The neck carries a robot's forearm on the output of its roll joint. Datum: the roll axis, with x 0 at the neck's rear face.

The gear's output, 54 mm across, enters the rear face by 2 mm and takes eight M3 screws on a 44 mm circle. These must be tightened from the forearm's side, through eight 7 mm holes in its rear wall, the first of which lies 22.5° from straight sideways.

The forearm's face is at x 52.5. It has a 59 mm recess, 3 mm deep, four M6 threads at 31 mm to each side and 24 mm up and down, and a 4 mm dowel 34.5 mm to one side. Those four screws go in from behind. A cable tube, 16 mm across, runs along the axis. Its 25.9 mm flange lies sunk in the gear's output, and the neck must hold it there.

The roll's zero shows on top: the neck needs marks in line with that of the elbow behind it, 14 mm wide and 42.5 mm from the axis, and that of the forearm, 12 mm wide and 45.5 mm from the axis.

Worst load: 200 N sideways, 262 mm ahead of the rear face, and 23 N m about the axis. 200 a year.

The two screw circles fix the tube between them. The M3 heads must pass inside, so the bore is 53 mm. The M6 heads must pass outside, and their inner edges lie 34 mm from the axis, so the tube's outside is 66 mm. The wall between is 6.5 mm.

The side load bends the rear joint with 200 × 0.262 = 52 N m. The most loaded M3 sees about 4 × 52 / (8 × 0.044) = 0.6 kN. The tube itself sees only some 3 MPa, so strength does not set its wall.

The front flange is 78 × 66 mm, 5 mm thick under the M6 heads. Two ribs flare out to it between the screws. A 59 mm spigot, 2.5 mm high, centres the forearm, and a 20 mm hole in the rear floor passes the cable tube.

I sand cast it in A356 with a core for the bore, mill both ends and paint it.

The model, in build123d:

```python
"""Neck. x runs forward along the roll axis, y up and z to the side. The rear face, the brief's x 0, lies at x 74.5 here."""

import math
from collections import namedtuple
from functools import cache
from build123d import *

DRAFT, STOCK = 1, 2  # degrees on castings and mouldings; machining stock
LEAD_IN = 0.5
PITCH = {2.5: 0.45, 3: 0.5, 4: 0.7, 5: 0.8, 6: 1, 8: 1.25}
CLEAR = {3: 3.4, 4: 4.5, 5: 5.5, 6: 6.6, 8: 9}


def polar(r, angle, about=(0, 0)):
    return about[0] + r * math.cos(math.radians(angle)), about[1] + r * math.sin(math.radians(angle))


def ring(d, count, start=0, about=(0, 0)):
    return [polar(d / 2, start + 360 * k / count, about) for k in range(count)]


def grid(xs, ys):
    return [(x, y) for x in xs for y in ys]


def both(v, about=0):
    return about - v, about + v


Hat = namedtuple("Hat", "size flange_d flange_t ring_d ring_top out_d out_top pilot_d bore shaft_d shaft_out m ring_pcd ring_n out_pcd out_n")
R1 = Hat(25, 114, 8, 112, 23, 90, 38, 67, 29, 38, 21, 4, 102, 12, 77, 16)
R3 = Hat(17, 80, 5, 80, 18, 62, 31, 45, 19, 25, 16.5, 3, 74, 12, 54, 12)
R4 = Hat(14, 72, 5, 72, 20, 54, 29, 36, 14, 20, 16.5, 3, 64, 8, 44, 8)
OUT_START = {R1: 11.25, R3: 15, R4: 22.5}
OUT_SEAT = 2
R4_X = 47.5
NECK_R, NECK_BORE, NECK_FROM, NECK_FLANGE, NECK_TO = 33, 54, R4_X + R4.out_top - OUT_SEAT, 122, 127
NECK_FLOOR, NECK_HALF, NECK_SPIGOT, NECK_SPIGOT_H = NECK_FROM + 8, 39, 59, 2.5
NECK_SCREWS, NECK_DOWEL = grid(both(31), both(24)), (34.5, 0)  # z, y
LUG_TOP = 45.5
LUG_HALF = 6
ALONG_X = Rot(0, 90, 0)


def face(way, at):
    """The plane at that coordinate which looks that way. Points on it are (x, y) for Z, (z, y) for X and (x, z) for Y."""
    axis, sign = "XYZ".index(way[1]), 1 if way[0] == "+" else -1
    return lambda u, v: Plane(origin=((at, v, u), (u, at, v), (u, v, at))[axis], z_dir=[sign * (k == axis) for k in range(3)])


Holes = namedtuple("Holes", "note kind d depth on points")


def tap_drill(d):
    return round(d - PITCH[d], 2)


def drilled_depth(h):
    return h.depth + (2 * PITCH[h.d] if h.kind == "tap" else 1 if h.kind == "ream" else 0)


def turned(*profile):
    """A solid of revolution about z, through (r, z) corners."""
    with BuildPart() as part:
        with BuildSketch(Plane.XZ):
            Polygon(*profile, align=None)
        revolve(axis=Axis.Z)
    return part.part


@cache
def hole_shape(kind, d, depth):
    r, edge = d / 2, LEAD_IN * (kind in ("bore", "seat"))
    corners = [(0, 0.01), (r + edge, 0.01), *[(r + edge, 0), (r, -edge)] * bool(edge), (r, -depth)]
    if kind in ("tap", "ream"):
        core, floor = (tap_drill(d) if kind == "tap" else d - 0.2) / 2, drilled_depth(Holes("", kind, d, depth, None, None))
        return turned(*corners, (core, -depth), (core, -floor), (0, -floor - core * math.tan(math.radians(20))))
    return turned(*corners, (0, -depth))


def holes(*patterns):
    """Cuts these hole patterns out of the part that is being built."""
    for h in patterns:
        with Locations(*[h.on(*p).location for p in h.points]):
            add(hole_shape(h.kind, h.d, h.depth), mode=Mode.SUBTRACT)


def round_off(sketch, *corners):
    """Fillets the corners of the sketch in hand that lie nearest to each (x, y, radius)."""
    for x, y, r in corners:
        fillet(sketch.vertices().sort_by_distance((x, y, 0))[0], r)


def outline(*corners):
    """A polygon through (x, y) or (x, y, radius) corners."""
    with BuildSketch() as shape:
        Polygon(*[c[:2] for c in corners], align=None)
        round_off(shape, *[c for c in corners if len(c) > 2 and c[2]])
    return shape.sketch


def oblong(x0, x1, y0, y1, r=0):
    return outline((x0, y0, r), (x1, y0, r), (x1, y1, r), (x0, y1, r))


def disc(d, at=(0, 0)):
    with BuildSketch() as shape:
        with Locations(at):
            Circle(d / 2)
    return shape.sketch


def inset(sketch, by):
    with BuildSketch() as shape:
        add(sketch)
        offset(amount=-by)
    return shape.sketch


def drawn(sketch, start, end, draft=0, edge=0):
    """The sketch extruded along z from start to end, narrowing by the draft, with the far edge rounded."""
    with BuildPart() as part:
        extrude(sketch, amount=abs(end - start), dir=(0, 0, 1), taper=draft)
        if edge:
            fillet(part.faces().sort_by(Axis.Z)[-1].edges(), edge)
    return (part.part if end > start else part.part.mirror(Plane.XY)).moved(Pos(0, 0, start))


def parted(sketch, half, edge=0, draft=DRAFT):
    """The sketch drawn to both sides of a parting at z = 0."""
    return drawn(sketch, 0, half, draft, edge) + drawn(sketch, 0, -half, draft, edge)


def along_x(sketch, start, end, **how):
    """A sketch in (z, y), extruded along x."""
    return drawn(sketch.mirror(Plane.YZ), start, end, **how).moved(ALONG_X)


def along_y(sketch, start, end, **how):
    """A sketch in (x, z), extruded along y."""
    return drawn(sketch, -start, -end, **how).moved(Rot(90, 0, 0))


def box(x0=-400, x1=400, y0=-400, y1=400, z0=-400, z1=400):
    return Solid.make_box(x1 - x0, y1 - y0, z1 - z0, Plane(origin=(x0, y0, z0)))


@cache
def neck_outside():
    rear, front = NECK_FROM - STOCK, NECK_TO + NECK_SPIGOT_H + STOCK
    rib = outline((NECK_FROM - 1, 0, 7), (100, -17, 40), (124, -18.5), (124, 18.5), (100, 17, 40))
    slope = along_y(outline((70, -NECK_R - 0.5), (124, -NECK_HALF), (124, NECK_HALF), (70, NECK_R + 0.5)), -30, 30)
    with BuildPart() as neck:
        add(along_x(disc(2 * NECK_R), rear - 1, 124) & parted(oblong(rear - 0.5, 130, -50, 50), 45))
        add(parted(inset(rib, -1), 45, draft=1.5) & slope)  # ribs that flare to the flange
        flange = outline((0, -NECK_R - 0.6), (NECK_HALF, -NECK_R, 8), (NECK_HALF, NECK_R, 8), (0, NECK_R + 0.6), (-NECK_HALF, NECK_R, 8), (-NECK_HALF, -NECK_R, 8))
        add(along_x(flange, 115, 140) & parted(oblong(NECK_FLANGE - 2.2, front, -50, 50), 45))
        add(parted(oblong(rear + 0.5, 81.5, 25, 43, 1), LUG_HALF))  # zero mark
        add(parted(oblong(NECK_FLANGE + 0.5, front - 2, 25, LUG_TOP, 1), LUG_HALF))
    return neck.part


def neck_core():
    return turned((0, 52), (10, 52), (10, NECK_FLOOR + 0.5), (NECK_BORE / 2 - 3, NECK_FLOOR + 0.5), (NECK_BORE / 2 - 0.5, NECK_FLOOR + 3), (NECK_BORE / 2 - 0.5, 155), (0, 155)).moved(ALONG_X)


J4_BOLTS = ring(R4.out_pcd, R4.out_n, OUT_START[R4])
NECK_HOLES = [
    Holes("J4 output seat", "seat", R4.out_d, OUT_SEAT, face("-X", NECK_FROM), [(0, 0)]),
    Holes("J4 output screws", "drill", CLEAR[3], 10, face("-X", NECK_FROM), J4_BOLTS),
    Holes("seats of the forearm screws", "sink", 11, 2.5, face("-X", NECK_FLANGE - 2.5), NECK_SCREWS),
    Holes("seats of the J4 output screws", "sink", 6.5, 3, face("+X", NECK_FLOOR + 3), J4_BOLTS),
    Holes("forearm screws", "drill", CLEAR[6], 5, face("+X", NECK_TO), NECK_SCREWS),
    Holes("dowel", "ream", 4, 5, face("+X", NECK_TO), [NECK_DOWEL]),
]

with BuildPart() as neck:
    add(neck_outside())
    add([neck_core(), box(x1=NECK_FROM), box(x0=NECK_TO + NECK_SPIGOT_H)], mode=Mode.SUBTRACT)
    add(along_x(disc(120) - disc(NECK_SPIGOT - 0.04), NECK_TO, 140), mode=Mode.SUBTRACT)
    holes(*NECK_HOLES)

result = neck.part
```
